Inside a winch servo, a bracket must hold the position sensor and its idler gear as one unit that goes in from below. The datum is the potentiometer's axis and its front face. The potentiometer is 9.6 mm square and 4.2 mm deep, with a 5 mm bush 1.3 mm long in front and two 0.6 mm lugs at the back, drilled 1.9 mm on a 13 mm pitch across. The idler turns on a 1 x 8 mm pin, 7.54 mm along; the pin's foot is at -1.4, its top locates in the case, and the gear runs at 1.75. The case offers two screw posts 5.15 mm along, 6.5 to each side, ending at 1.3. The potentiometer's own gear turns from 1.6 upward on a 5.4 mm hub; its teeth, 12.4 mm across, start at 2.2. The motor's can is 12.9 mm along. Screws are 1.7 x 5; forces are tiny, and 10,000 are needed yearly.

The distance between potentiometer and idler pin decides how freely the fine gears run, so one moulding holds both. PA6-GF30 is stiff enough at 1.3 mm and takes thread-forming screws.

The part is a flat plate, as thick as the bush is long. A 5.04 mm hole centres the bush. Two bosses reach 3.6 mm down to the lugs, and the screws cut their thread in 1.35 mm pilots there. Fully round bosses would clear the potentiometer's body by only 0.04 mm a side at the plate, which the scatter of two mouldings can use up. So each boss has a flat on its inner side, 5.0 mm from the axis at the plate and with half a degree of draft; that gives 0.2 mm and leaves 0.8 mm of wall at the pilot. Two plain 1.9 mm holes take the screws into the case's posts. They have play on purpose, because the idler's pin finds the place in the case.

A single 1.3 mm plate would hold a 1 mm pin poorly. A boss 2.8 mm across therefore stands up to 1.7 mm and another goes down below the plate, so the pin is pressed in over 2.8 mm. The upper boss is also the idler's thrust face, with 0.05 mm for grease.

The model, in FreeCAD:

```python
"""Sensor carrier."""

import math
import FreeCAD as App
import Part
from FreeCAD import Vector

OUTPUT_X = -10.15


class Gear:
    def __init__(self, module, teeth, shift, thinning=0.02):
        self.module = module
        self.teeth = teeth
        self.shift = shift
        self.thinning = thinning


CENTRES_OPEN = 0.04


def centres(a, b):
    return a.module * (a.teeth + b.teeth) / 2


LEAD_IN = 0.3
FILM = 0.05
FINE_PRESS = 0.01
FEEDBACK_PINION, IDLER_WHEEL, SENSOR_WHEEL = Gear(0.3, 10, 0.4), Gear(0.3, 30, -0.4), Gear(0.3, 40, -0.4)
IDLER_X = OUTPUT_X + centres(FEEDBACK_PINION, IDLER_WHEEL) + CENTRES_OPEN
POT_X = IDLER_X - centres(FEEDBACK_PINION, SENSOR_WHEEL) - CENTRES_OPEN
IDLER_Z = 15.05
IDLER_BOSS_D = 2.8
IDLER_PIN_D = 1
IDLER_PIN_Z = 11.9
CARRIER_Z, CARRIER_T, POST_X, POST_PITCH, POST_D = 13.3, 1.3, -6.5, 13, 3.4
POT_W = 9.6
POT_H = 4.2
POT_ROOM = 0.2  # between the potentiometer's body and each lug boss
POT_BUSH_D = 5
POT_LUG_PITCH = 13
POT_LUG_T = 0.6
SMALL_PILOT = 1.35
SMALL_HOLE = 1.9


def lean(height, degrees):
    return height * math.tan(math.radians(degrees))


def rectangle(width, depth, z):
    x, y = width / 2, depth / 2
    return Part.makePolygon([Vector(-x, -y, z), Vector(x, -y, z), Vector(x, y, z), Vector(-x, y, z), Vector(-x, -y, z)])


post_x, idler_x = POST_X - POT_X, IDLER_X - POT_X
boss_h = POT_H - POT_LUG_T

edge_y = POT_LUG_PITCH / 2 + POST_D / 2
side = [(-POT_W / 2, POT_BUSH_D / 2), (-POST_D / 2, edge_y), (post_x + POST_D / 2 + 0.6, edge_y), (idler_x + 2, POST_D / 2)]
plan = [Vector(x, y, 0) for x, y in side[::-1]] + [Vector(x, -y, 0) for x, y in side]
carrier = Part.Face(Part.makePolygon(plan + plan[:1])).extrude(Vector(0, 0, CARRIER_T))
carrier = carrier.makeFillet(1.2, [e for e in carrier.Edges if e.BoundBox.ZLength > CARRIER_T / 2])
holes = [Part.makeCylinder(POT_BUSH_D / 2 + 0.02, CARRIER_T)]
for y in (-POST_PITCH / 2, POST_PITCH / 2):
    holes.append(Part.makeCylinder(SMALL_HOLE / 2, CARRIER_T, Vector(post_x, y, 0)))
carrier = carrier.cut(holes)

lugs = [Vector(0, y, -boss_h) for y in (-POT_LUG_PITCH / 2, POT_LUG_PITCH / 2)]
# room for the body, which leaves a flat on each boss
room_y = POT_W + 2 * (POT_ROOM + lean(boss_h, 0.5))
taper = 2 * lean(boss_h, 0.5)
body = Part.makeLoft([rectangle(POT_W, room_y, -boss_h), rectangle(POT_W - taper, room_y - taper, 0)], True, True)
bosses = [Part.makeCone(POST_D / 2 - 0.1, POST_D / 2 - 0.1 + lean(boss_h, 1), boss_h, p).cut(body) for p in lugs]

thrust_z = IDLER_Z - FILM - CARRIER_Z
bosses.append(Part.makeCylinder(IDLER_BOSS_D / 2, thrust_z, Vector(idler_x, 0, 0)))
idler_h = CARRIER_Z - IDLER_PIN_Z + 0.8
bosses.append(Part.makeCone(IDLER_BOSS_D / 2 - 0.1, IDLER_BOSS_D / 2, idler_h, Vector(idler_x, 0, -idler_h)))
carrier = carrier.multiFuse(bosses).removeSplitter()

pin_r = (IDLER_PIN_D - FINE_PRESS) / 2
pin_z = IDLER_PIN_Z - CARRIER_Z
bores = [Part.makeCylinder(SMALL_PILOT / 2, boss_h + CARRIER_T, p) for p in lugs]
bores.append(Part.makeCylinder(pin_r, thrust_z - pin_z, Vector(idler_x, 0, pin_z)))
for bore in bores:
    carrier = carrier.cut(bore)
carrier = carrier.cut(Part.makeCone(pin_r, IDLER_PIN_D / 2 + LEAD_IN, LEAD_IN, Vector(idler_x, 0, thrust_z - LEAD_IN)))

result = carrier.removeSplitter()
Part.show(result)
```
